- Turns the cam that lets a gear shaper's cutter back off on each return stroke.
- Places along the shaft, from the rear face of the rear bearing:
  - bearings 40 x 80 x 28 mm at 0 to 28 and 587 to 615
  - cam at 28 to 69, its track centred at 51
  - belt pulley at 319 to 351
  - 24 mm shaft seal at 624 to 631
  - timing dial, bore 24 mm, at 632 to 653
- Cam and pulley have 48 mm bores and 14 x 9 x 28 mm keys, and must keep their timing.
- The shaft goes in from the front with both fitted, through a 92 mm bore. The pulley is fitted from the front, the cam from the rear.
- A roller presses on the cam with 3.2 kN x 425 / 480 = 2.8 kN. The cam's drop is only 0.3 mm, so bending matters.
- 800 rpm, in oil mist; 24 a year.

Stiffness matters more than strength here, since the cutter follows any bending just as it follows the 0.3 mm drop. The cam sits 37 mm from the rear bearing's centre and 550 mm from the front one's. Taken as 48 mm throughout, the shaft gives 2,830 x 37² x 550² / (3 x 210,000 x 260,600 x 587) = 0.012 mm, or 4% of the drop.

Between cam and pulley the shaft is 60 mm. Its two ends are the shoulders that place them, each 6 mm high. The cam's seat is 48.03 mm, a press fit, and its hub bears on the rear bearing's inner ring. Ahead of the pulley the shaft drops to 47 mm, so the pulley slides freely to its 48 mm seat; the front bearing stops against the end of that length.

Both keyseats lie in one line, which fixes the cam's timing to the pulley. The shaft is 42CrMo4, turned on a centre from both ends, and the seats of bearings, cam and seal are ground.

The seal's lip is pushed on over the front end, and a lip for a 24 mm shaft needs a start of 21.5 mm. The 0.5 mm chamfer of the other corners would start at 23 mm, and could cut the lip or fold it back. So the chamfer here is 1.25 mm high at 20 degrees to the axis, and 3.4 mm long. The timing dial keeps 17.6 mm of its 21 mm seat.

CAD program (CadQuery, mm):

```python
"""Camshaft, along z toward the front; z = 0 lies 531 mm ahead of the rear face of the rear bearing."""

import cadquery as cq

K5 = 0.012  # a shaft's interference in a rolling bearing
EDGE = 0.5  # the chamfer on turned corners
SEAL_LEAD = (1.25, 3.4)  # the chamfer over which the seal's lip goes on: high, long
SHAFT_END = 24
PULLEY_WIDTH = 32
CAM_BELT_X = -196
CAM_X = -480
CAM_WIDTH = 36
CAM_SEAT, CAM_KEY, CAM_KEY_DEPTHS, CAMSHAFT_D = 48, (14, 9, 28), (5.5, 3.8), 60  # keyed shaft 48
CAM_BEARING = (40, 80, 28)
CAM_WALL_X = CAM_X - CAM_WIDTH / 2 - 5
CAM_FRONT_X = 56

d, _, width = CAM_BEARING
start, end = CAM_WALL_X - width, 122
cam_start, cam_end = CAM_WALL_X + 1, CAM_X + CAM_WIDTH / 2
belt_start, belt_end = CAM_BELT_X - PULLEY_WIDTH / 2, CAM_BELT_X + PULLEY_WIDTH / 2
front_end = CAM_FRONT_X + width

bearing_r = (d + K5) / 2
cam_r = (CAM_SEAT + 0.03) / 2
body_r = CAMSHAFT_D / 2
belt_r = CAM_SEAT / 2
front_r = (CAM_SEAT - 1) / 2
end_r = SHAFT_END / 2

shaft = (
    cq.Workplane("XZ")
    .polyline([
        (0, start),
        (bearing_r - EDGE, start), (bearing_r, start + EDGE),
        (bearing_r, cam_start),
        (cam_r - EDGE, cam_start), (cam_r, cam_start + EDGE),
        (cam_r, cam_end),
        (body_r - EDGE, cam_end), (body_r, cam_end + EDGE),
        (body_r, belt_start - EDGE), (body_r - EDGE, belt_start),
        (belt_r, belt_start),
        (belt_r, belt_end),
        (front_r, belt_end),
        (front_r, CAM_FRONT_X - EDGE), (front_r - EDGE, CAM_FRONT_X),
        (bearing_r, CAM_FRONT_X),
        (bearing_r, front_end - EDGE), (bearing_r - EDGE, front_end),
        (end_r, front_end),
        (end_r, end - SEAL_LEAD[1]), (end_r - SEAL_LEAD[0], end),
        (0, end),
    ])
    .close()
    .revolve(360, (0, 0, 0), (0, 1, 0))
)

keyseats = (
    cq.Workplane("YZ")
    .workplane(offset=CAM_SEAT / 2 - CAM_KEY_DEPTHS[0])
    .pushPoints([(0, CAM_BELT_X), (0, CAM_X)])
    .slot2D(CAM_KEY[2], CAM_KEY[0], 90)
    .extrude(CAM_KEY_DEPTHS[0] + 1)
)

result = shaft.cut(keyseats)
```
